Clip-on sunglasses hold on to a pair of spectacles at four points, two above and two below, and one part should serve all four.

Datum: the middle of the clip rim's outer face; distances run rearward and outward from it.

- The rim is 1.8 mm deep, and its outer face has a flat 1.3 mm wide to fix to.
- The spectacles' rim has the same outline. It sits straight behind, starting about 2.4 mm rearward, and is up to 3 mm deep. Because the lenses are curved, "straight behind" leans 10° outward from the flat.
- The part must pass outside that rim and catch at least 1 mm behind it.
- A soft sleeve with a 0.4 mm wall will be pushed over it from the free end, and must be backed up against sliding forward.
- Load: 5 N outward at the free end, with no lasting bend.
- Sweat and sun cream.
- 120,000 a year.

At this number, a flat wire bent and cut on a wire former is the natural part. Half-hard 304 stainless, 1.3 x 0.7 mm, carries the load: 5 N at 5.9 mm from the edge of the flat, over a section modulus of 0.10 mm³, gives 290 MPa against a yield near 750.

The foot lies across the rim's flat, ready for a laser seam. A 45° step then carries the wire 0.85 mm outward. This makes room for the sleeve beside the spectacles' rim, and gives the sleeve a shoulder to rest against.

The shank, 4 mm between corners, leans 10° outward, so that it points straight back. The tip ends 1.5 mm past the corner, turned in by 65°, and with the sleeve on it catches about 1.2 mm.

The bends have centreline radii of 1.1 and 1.3 mm, so the inside radius always exceeds the wire's thickness. Both ends have a 0.1 mm chamfer, which leads the sleeve on.

The model, in CadQuery:

```python
"""Hook."""

import math

import cadquery as cq

RIM_EDGE_R = 0.25
RIM_DEPTH = 1.8
HOOK_W, HOOK_T, HOOK_EDGE_R, HOOK_CHAMFER = 1.3, 0.7, 0.15, 0.1
HOOK_FOOT, STEP_L, STEP_ANGLE, STEP_R = 1.5, 1.2, 45, 1.1  # the step sets the sleeve on the outline of 53-18 spectacles
HOOK_FLARE = 10  # against the lens's curve, so that the shank points straight back
HOOK_SHANK, HOOK_TIP, HOOK_BEND, HOOK_R = 4, 1.5, 65, 1.3  # the throat takes a metal spectacle rim up to 3 deep
FOOT = (0, RIM_EDGE_R - RIM_DEPTH / 2, HOOK_T / 2)

# length of each leg, the turn at its end and the radius of that turn
HOOK_LEGS = [
    (HOOK_FOOT, STEP_ANGLE, STEP_R),
    (STEP_L, HOOK_FLARE - STEP_ANGLE, STEP_R),
    (HOOK_SHANK, -HOOK_BEND, HOOK_R),
]

path = cq.Workplane("YZ", origin=FOOT)
heading, setback = 0, 0
for length, turn, radius in HOOK_LEGS:
    tangent = radius * math.tan(math.radians(abs(turn) / 2))
    a, b = math.radians(heading), math.radians(heading + turn)
    path = path.polarLine(length - setback - tangent, heading).tangentArcPoint(
        (tangent * (math.cos(a) + math.cos(b)), tangent * (math.sin(a) + math.sin(b)))
    )
    heading, setback = heading + turn, tangent
path = path.polarLine(HOOK_TIP - setback, heading).wire()

section = cq.Sketch().rect(HOOK_W, HOOK_T).vertices().fillet(HOOK_EDGE_R)
hook = cq.Workplane("XZ", origin=FOOT).placeSketch(section).sweep(path)
for end in (path.val().startPoint(), path.val().endPoint()):
    hook = hook.faces(cq.selectors.NearestToPointSelector(end.toTuple())).edges().chamfer(HOOK_CHAMFER)

result = hook
```
